- 40 a year, one to a camera head.
- Purpose: hold a germanium window in front of a thermal camera and shield its rim from knocks.
- Datum: the front face of the camera's face plate, on the lens's axis.
- Face plate: 5 thick, with a 62.5 hole; its dissipative paint is earthed through its screws.
- Window: 52 in diameter, 3 thick, hard-coated and brittle.
- Lens: 42 across with a 34 opening, its front 8 behind the datum. A field of 50° across must stay clear.
- Room: the face plate's nearest screw head lies 55 from the axis.
- Exposed to dust, damp and wiping; no static charge.

Germanium is brittle, so the window should sit behind a shoulder and be held by cement, not by a screwed ring that could chip it. A single printed PA12 ring does this, with dissipative paint outside. The paint also covers the flange's back and touches the plate's paint there, with cement only in the hole; otherwise the ring would have no path to earth.

The spigot is 62 mm across and 5 mm long, filling the plate's hole with 0.5 mm to spare for cement. Its bore of 52.6 mm takes the window from behind, up to a shoulder 1 mm in front of the plate. Printing holds only about ±0.3 mm: a bore of 52.2 mm could come out at 51.9 mm, too tight for the window, while this one comes out at 52.3 to 52.9 mm and needs no turning or sanding. That leaves 0.15 to 0.45 mm a side for cement. Spigot and bore are masked from the paint, which would take up their room for cement. The shoulder covers 3 mm of the rim and leaves 46 mm clear. A ray from the edge of the 34 mm lens opening passes it at about 30°, more than the 25° half-field.

In front, an 80 mm flange covers the joint and stands 7 mm proud, so a flat object strikes plastic before germanium. The opening flares from 46 to 58 mm, which keeps the flange out of view and lets a cloth reach the window.

The model, in FreeCAD, notes where the paint goes:

```python
"""Lens bezel."""

import FreeCAD as App
import Part
from FreeCAD import Vector

FACE_T = 5
BEZEL = (80, 7)
BEZEL_SPIGOT = 62
GERMANIUM = (52, 3)
WINDOW_PLAY = 0.6  # in diameter; printing can take 0.3 of it


def half_section(*steps):
    """A face to revolve about z, through (diameter, z)."""
    points = [Vector(d / 2, 0, z) for d, z in steps]
    return Part.Face(Part.makePolygon(points + points[:1]))


(d, h), (glass, _) = BEZEL, GERMANIUM
# Dissipative paint covers the front, the flange's edge and its back; spigot and bore are masked
section = half_section(
    (glass + WINDOW_PLAY, -FACE_T),
    (BEZEL_SPIGOT - 1, -FACE_T),
    (BEZEL_SPIGOT, 0.5 - FACE_T),
    (BEZEL_SPIGOT, 0),
    (d, 0),
    (d, h - 1.5),
    (d - 3, h),
    (glass + 6, h),
    (glass - 6, 2.5),
    (glass - 6, 1),
    (glass + WINDOW_PLAY, 1),
)

result = section.revolve(Vector(0, 0, 0), Vector(0, 0, 1), 360)
Part.show(result)
```
